Between the column of an electric food grater and its attachment socket, a cover must hide the gearbox and keep spills out; 50,000 are needed a year. Measured forward along the drive's axis from the column's front wall, which leans back 1° and is 113 mm wide at its top, 55 mm above the axis, the socket seats at 96.5 mm and is pulled toward the gear case behind it by three M4 screws on a 58 mm circle at 40°, 160° and 280° (from the control side, anticlockwise from the front), round a 36.2 mm hub. The gearbox's four mounting ears reach 47 mm sideways, up and down just ahead of the wall, where a foam strip 2 mm thick works at 1.3 mm.

The cover has to pass the socket's clamp load and seal at the column without being squeezed between the two. Its 2.5 mm front wall is therefore gripped between gear case and socket, and its rear rim stops 1.3 mm short of the column, cut to the same 1° lean. The foam fills that gap and takes up the scatter of the castings.

It is die-cast in aluminium A380, because the front wall sits in a screwed joint where a plastic would creep and loosen the screws. A food-grade powder coats it. The sides narrow toward the front by 1° to 3°, which lets the long core out through the open back.

At the root the inside is 96 mm wide at the top, which clears the ears. The hub passes through a 36.8 mm hole, and the screws through 4.6 mm holes, all cored with 3° of draft.

CAD program (FreeCAD, mm):

```python
"""Nose. z runs forward along the drive's axis, from 9.5 mm behind the column's front wall; x is toward the control side and y up."""

import FreeCAD as App
import Part
from FreeCAD import Vector
from math import cos, radians, sin, tan

WALL = 2.5
COLUMN_FRONT = -8.5
COLUMN_TOP = 225.5
COLUMN_R = 6
LEAN_FRONT = 1
AXIS_Z = 170
NOSE_FRONT, NOSE_GAP = 106, 1.3
NOSE_TIP = (52, 47.5, 45.5, 51)  # above the axis, below it, half widths at top and bottom
NOSE_ROOT = (54, 52, 50.5, 56.5)
SOCKET_SCREW_R, SOCKET_SCREWS = 29, (40, 160, 280)
NECK_R = 18
CASE_FRONT = NOSE_FRONT - WALL


def slope(angle):
    return tan(radians(angle))


def polar(r, angle):
    return r * cos(radians(angle)), r * sin(radians(angle))


def column_at(z):
    """Front of the column at a height."""
    return COLUMN_FRONT - (COLUMN_TOP - z) * slope(LEAN_FRONT)


FRONT_WALL = App.Placement(
    Vector(0, 0, -column_at(AXIS_Z)), App.Rotation(Vector(1, 0, 0), -LEAN_FRONT)
)  # the column's front wall, in the nose's axes


def nose_corners(sizes, inset):
    above, below, top, bottom = (size - inset for size in sizes)
    return [(bottom, -below), (top, above), (-top, above), (-bottom, -below)]


def nose_outline(sizes, inset, z):
    points = [Vector(x, y, z) for x, y in nose_corners(sizes, inset)]
    return Part.makePolygon(points + points[:1])


def nose_form(inset):
    front = NOSE_FRONT - inset
    root = nose_outline(NOSE_ROOT, inset, -COLUMN_FRONT)
    tip = nose_outline(NOSE_TIP, inset, front)
    form = Part.makeLoft([root, tip], True, True)
    sides = [
        e for e in form.Edges
        if e.CenterOfMass.z > front - 0.01 and abs(e.CenterOfMass.x) > 40
    ]
    form = form.makeFillet(COLUMN_R - inset, sides)
    edges = [
        e for e in form.Edges
        if abs(e.CenterOfMass.y) > 40 and e.CenterOfMass.z > 20
    ]
    return form.makeFillet(1.5, edges)


# everything in front of the nose's rim
ahead = Part.makeBox(200, 200, 150, Vector(-100, -100, NOSE_GAP))
ahead.Placement = FRONT_WALL


# cored holes that widen toward the socket
def core(r, x, y):
    return Part.makeCone(r, r + WALL * slope(3), WALL, Vector(x, y, CASE_FRONT))


cores = [core(NECK_R + 0.4, 0, 0)]
cores += [core(2.3, *polar(SOCKET_SCREW_R, a)) for a in SOCKET_SCREWS]

nose = nose_form(0).cut(nose_form(WALL)).common(ahead).cut(cores)

result = nose
Part.show(result)
```
